Design the member that joins the heads of two rack posts, front or rear. Use the post tops as the height datum.

The posts are 100 mm front to back, with outer sides 540 mm apart and a clear opening of 451 mm between their flanges. On the outward face each post has two M6 threads: 12.5 mm in from its outer side and 11.7 mm down, and 21.5 mm in and 36 mm down. The inward face has only the first.

Equipment fills the opening up to 49.8 mm below the post tops, so nothing may hang lower. The rack rolls through a doorway that leaves 33 mm above them. The beam keeps the posts upright against a 100 N sideways push on its frame, and people will grab it, so no sharp edges or open corners at hand height. Installers fit it from outside with a driver. Indoors; 6,000 a year.

A cap that drops over both posts locates itself front to back while the installer starts the screws. It is folded from 2 mm DC01, with 0.4 mm of play a side over the posts.

It rises 16 mm above the post tops and reaches 49 mm below them, just clear of the highest unit. The walls have 6.6 mm holes to match the posts' threads. On the outward wall the two screws sit diagonally, about 26 mm apart, so the corner resists turning as well as sliding.

The lower edges turn in as 12 mm lips, which stiffen the walls and keep the cut edge away from hands between the posts. The lips are 449 mm long, so the outward one ends 1 mm short of each post's flange. The top slopes down at 40 degrees on all four sides, and its mitres are welded and dressed to close the corners. Outline and holes are blanked together before folding, and the edges are brushed.

The model, in OpenSCAD:

```openscad
// Top beam. Its top face lies on z = 0, so the post tops are at z = -16; the outward wall looks to -Y.

$fn = 96;

HEIGHT = 2083;
FRAME_W = 540;
T = 2;
THICK_T = 6;
CLEAR = 6.6;
PLAY = 0.4;  // a side, between folded edges and between pieces that nest
U = 44.45;
HOLE_IN_U = 15.875;
OPENING = 451;
CASTOR_H = 70;
NOSE_H = 44;
RUNNER_TOP = CASTOR_H + THICK_T + NOSE_H;
BEAM_H = 25;
DECK = RUNNER_TOP + BEAM_H;
CAP_RISE = 15;
CAP_ANGLE = 40;
CAP_WALL = 46;
CAP_LIP = 12;
POST_L = HEIGHT - DECK - CAP_RISE - 1;  // HEIGHT runs from the floor to the beam's top
POST_D = 100;
POST_U = 43;  // the beam leaves 42 of the post's 43 units clear
ROUND_IN = 12.5;
UNITS = [for (i = [0 : POST_U - 1]) (i - (POST_U - 1) / 2) * U];  // the middle of each unit, from the post's middle
LEVELS = [for (z = UNITS, k = [-1 : 1]) z + k * HOLE_IN_U];
CAP_SCREWS = [[ROUND_IN, LEVELS[len(LEVELS) - 1]], [21.5, POST_L / 2 - 36]];  // in from the web, up from the middle
POST_Z = DECK + POST_L / 2;
EPS = 0.01;  // overlap of joined pieces

// From the sharp outside corner of a bend to where its radius starts.
function setback(angle, t = T) = 2 * t * tan(angle / 2);

// A sloping panel that widens from `half` until it meets its neighbour in a mitre.
function mitred(half, angle, rise) =
    let (length = rise / sin(angle) - setback(angle) - setback(90 - angle),
         start = half + T * sin(angle) - PLAY)
    [[start, 0], [start + length * cos(angle), length]];

CAP_INSET = CAP_RISE / tan(CAP_ANGLE) + setback(CAP_ANGLE);
CAP_TOP = [FRAME_W / 2 + T - CAP_INSET, POST_D / 2 + PLAY + T - CAP_INSET];
SHOULDER = mitred(CAP_TOP[0], CAP_ANGLE, CAP_RISE);
CAP_HALF = SHOULDER[1][0];
CAP_WALL_L = CAP_WALL - setback(90 - CAP_ANGLE);
CAP_SIDES = [
    [CAP_ANGLE, SHOULDER],
    [90 - CAP_ANGLE, [[CAP_HALF, 0], [CAP_HALF, CAP_WALL_L]]],
    [90, [[OPENING / 2 - 1, 0], [OPENING / 2 - 1, CAP_LIP - setback(90)]]]
];
CAP_ENDS = [[CAP_ANGLE, mitred(CAP_TOP[1], CAP_ANGLE, CAP_RISE)]];

function reversed(points) = [for (i = [len(points) - 1 : -1 : 0]) points[i]];

// One face of a bend in profile, with a short straight tail at each end.
function bend_face(r, angle, t) =
    let (n = ceil(angle * $fn / 360))
    concat(
        [[-EPS, r - 2 * t]],
        [for (i = [0 : n]) [r * sin(angle * i / n), r * cos(angle * i / n) - 2 * t]],
        [[r * sin(angle) + EPS * cos(angle), r * cos(angle) - EPS * sin(angle) - 2 * t]]
    );

// A bend down from the x axis, 2 x half long.
module bend(half, angle, t) {
    rotate([90, 0, 90])
        linear_extrude(height = 2 * half, center = true)
            polygon(concat(bend_face(2 * t, angle, t), reversed(bend_face(t, angle, t))));
}

// A flat panel, its outer face on z = 0, mirrored about the y axis.
module panel(outline, t) {
    translate([0, 0, -t])
        linear_extrude(height = t)
            polygon(concat(outline, [for (p = reversed(outline)) [-p[0], p[1]]]));
}

// Folds a row of flanges down from an edge, 2 x half long, that lies on the x axis.
module flanges(half, row, t, i = 0) {
    if (i < len(row)) {
        angle = row[i][0];
        outline = row[i][1];
        end = outline[len(outline) - 1];

        bend(min(half, outline[0][0]), angle, t);
        translate([0, 0, -2 * t])
            rotate([-angle, 0, 0])
                translate([0, 0, 2 * t]) {
                    panel(outline, t);
                    translate([0, end[1], 0])
                        flanges(end[0], row, t, i + 1);
                }
    }
}

// A flat top, its face on z = 0 and its length along x, with flanges on its sides and ends.
module folded(top, sides, ends, t = T) {
    translate([-top[0], -top[1], -t])
        cube([2 * top[0], 2 * top[1], t]);
    for (turn = [0, 180]) {
        rotate([0, 0, turn])
            translate([0, top[1], 0])
                flanges(top[0], sides, t);
        rotate([0, 0, turn + 90])
            translate([0, top[0], 0])
                flanges(top[1], ends, t);
    }
}

module beam() {
    difference() {
        folded(CAP_TOP, CAP_SIDES, CAP_ENDS);
        for (wall = [[90, CAP_SCREWS], [-90, [CAP_SCREWS[0]]]])  // outward wall, inward wall
            for (screw = wall[1], end = [-1, 1])
                translate([end * (FRAME_W / 2 - screw[0]), 0, POST_Z + screw[1] - HEIGHT])
                    rotate([wall[0], 0, 0])
                        cylinder(h = POST_D, d = CLEAR);
    }
}

beam();
```
